Nobody should be able to knock or pull out the mains plug at the back of our robot, so it needs a cover that comes off with a tool. 1,500 a year, used indoors.

Positions are on the flat rear panel from the centre of the mains inlet, u to the robot's left and v up. The plug is 26 × 16 and stands 16 off the panel. Its cord leaves toward +u, with its centre 8 off the panel, in a boot 12 across that reaches u 32. The panel has M3 threads at (−6, 34) and (22, −19).

Two neighbours must stay free: a terminal strip from u −24.8 to −15.8, starting at v 32 and running up, and a cover plate whose edge is at u −26. Stay within 40 of the panel. The cover should resist a hand or a dropped tool.

A box with five sides and two feet folds from one flat blank, so I laser cut it from 1 mm DC01 steel, bend it with 1 mm inside radii and zinc plate it. A moulded box would need its own tool for a piece this simple.

The box is 53 × 39 and stands 33 off the panel. It starts at u −23, which leaves 3 mm to the cover plate. Its corners stay open, so there is nothing to weld and each wall folds freely.

Feet 12 long turn outward above and below, each with one 3.4 mm hole for its M3 screw. The two screws lie diagonally, so the box can't swing about either. The upper foot is cut back to u −11, because at full width it would run over the terminal strip; now it clears it by 4.8 mm.

A notch in the +u wall, 13 wide and open toward the panel, drops over the 12 mm boot. The cover therefore goes on and off with the plug in place.

The part in build123d (millimetres):

```python
"""Power cover."""

import math
from dataclasses import dataclass
from functools import cache
from build123d import *

LEAD_IN = 0.5
THREAD_PITCH = {2.5: 0.45, 3: 0.5, 4: 0.7, 5: 0.8}
CLEARANCE = {2.5: 2.9, 3: 3.4, 4: 4.5, 5: 5.5}
INLET = (46, 43)
CORD_NOTCH, CORD_HEIGHT = (INLET[1], 13), 8  # the notch's middle in y and its width, and the height of the cord that leaves through it
POWER_COVER, POWER_COVER_DEPTH, POWER_COVER_T, POWER_COVER_SCREWS, POWER_COVER_TAB = ((23, 76), (31, 70)), 33, 1, [(40, 77), (68, 24)], 12


def polar(radius, angle):
    return radius * math.cos(math.radians(angle)), radius * math.sin(math.radians(angle))


def hull(circles, inset=0.0):
    """The face inside a band laid anticlockwise round circles (u, v, radius)."""
    rounds = [(Vector(u, v), r - inset) for u, v, r in circles]
    normals = []
    for (a, ra), (b, rb) in zip(rounds, rounds[1:] + rounds[:1]):
        normals.append(math.degrees(math.atan2((b - a).Y, (b - a).X) - math.acos((ra - rb) / (b - a).length)))
    edges = []
    for k, (centre, r) in enumerate(rounds):
        sweep = (normals[k] - normals[k - 1]) % 360 - 360 * (r < 0)
        arc = [centre + Vector(polar(r, normals[k - 1] + sweep * share)) for share in (0, 0.5, 1)]
        onward, radius = rounds[(k + 1) % len(rounds)]
        edges += [Edge.make_three_point_arc(*arc), Edge.make_line(arc[2], onward + Vector(polar(radius, normals[k])))]
    return Face(Wire(edges))


def outline(corners):
    """The face inside corners (u, v) or (u, v, radius)."""
    points, runs = [Vector(*c[:2]) for c in corners], []
    for k, (corner, p) in enumerate(zip(corners, points)):
        if len(corner) == 2:
            runs.append([p])
            continue
        a, b = (points[k - 1] - p).normalized(), (points[(k + 1) % len(points)] - p).normalized()
        half, r = math.radians(a.get_angle(b)) / 2, corner[2]
        runs.append([p + a * (r / math.tan(half)), p + (a + b).normalized() * (r / math.sin(half) - r), p + b * (r / math.tan(half))])
    edges = []
    for run, onward in zip(runs, runs[1:] + runs[:1]):
        edges += [Edge.make_three_point_arc(*run)] if len(run) > 1 else []
        edges.append(Edge.make_line(run[-1], onward[0]))
    return Face(Wire(edges))


def slab(face, plane, start, end):
    """The face, drawn on the plane, from one height over it to another."""
    return Solid.extrude(plane.offset(start) * face, plane.z_dir * (end - start))


def block(xs, ys, zs):
    return Solid.make_box(*(abs(b - a) for a, b in (xs, ys, zs)), Plane((min(xs), min(ys), min(zs))))


def turned(corners, plane=Plane.XY):
    """The section (radius, height) turned about the plane's normal."""
    return plane * Solid.revolve(Plane.XZ * outline(corners), 360, Axis.Z)


@dataclass(frozen=True, eq=False)
class Holes:
    """Like holes under a plane: "drilled", "tapped", "reamed", "bored" (H7, with a lead-in) or "faced" (a flat floor)."""

    plane: Plane
    spots: list
    d: float
    depth: float
    kind: str = "drilled"
    over: float = 0.5  # how far the cut begins above the plane

    @property
    def drill(self):
        """Diameter and depth of the drilled hole."""
        if self.kind == "tapped":
            return self.d - THREAD_PITCH[self.d], self.depth + 1.6 * THREAD_PITCH[self.d]
        return (round(self.d - 0.2, 1), self.depth + 0.6) if self.kind == "reamed" else (self.d, self.depth)

    def places(self, height=0.0):
        return [self.plane.location * Pos(*spot, height) for spot in self.spots]


def bore(*groups):
    """Cuts the holes from the part that is being built."""
    for holes in groups:
        r, (d, depth) = holes.d / 2, holes.drill
        mouth = [(r + LEAD_IN, holes.over), (r + LEAD_IN, 0), (r, -LEAD_IN)] if holes.kind == "bored" else [(r, holes.over)]
        foot = [(d / 2, -holes.depth), (d / 2, -depth)] if d < holes.d else []
        cutter = turned([(0, holes.over), *mouth, (r, -holes.depth), *foot, (0, -depth)])
        add([place * cutter for place in holes.places()], mode=Mode.SUBTRACT)


@cache
def make_power_cover():
    """A folded box over the mains plug; it stands on the panel's outer face, z = 0, and rises toward -z.

    x runs along u and y along v, but the inlet's centre is at INLET, not at the origin.
    """
    (u0, u1), (v0, v1) = POWER_COVER
    t, lid = POWER_COVER_T, -POWER_COVER_DEPTH
    with BuildPart() as hood:
        across = outline([(u0, 0), (u0, lid, 2 * t), (u1, lid, 2 * t), (u1, 0), (u1 - t, 0), (u1 - t, lid + t, t), (u0 + t, lid + t, t), (u0 + t, 0)])
        add(slab(across, Plane.XZ, 3 * t - v1, -3 * t - v0))
        foot0, foot1 = v0 - POWER_COVER_TAB, v1 + POWER_COVER_TAB
        along = outline([(foot0, 0), (foot0, -t), (v0, -t, t), (v0, lid, 2 * t), (v1, lid, 2 * t), (v1, -t, t), (foot1, -t), (foot1, 0),
                         (v1 - t, 0, 2 * t), (v1 - t, lid + t, t), (v0 + t, lid + t, t), (v0 + t, 0, 2 * t)])
        add(slab(along, Plane.YZ, u0 + 3 * t, u1 - 3 * t))
        add(block((u0, POWER_COVER_SCREWS[0][0] - 5), (v1 - 2 * t, foot1), (-3 * t, 0)), mode=Mode.SUBTRACT)  # clears the input strip
        add(slab(hull([(CORD_NOTCH[0], h, CORD_NOTCH[1] / 2) for h in (-CORD_HEIGHT, 5)]), Plane.YZ, u1 - 2 * t, u1 + t), mode=Mode.SUBTRACT)
        bore(Holes(Plane.XY, POWER_COVER_SCREWS, CLEARANCE[3], 2 * t))
    return hood.part


result = make_power_cover()
```
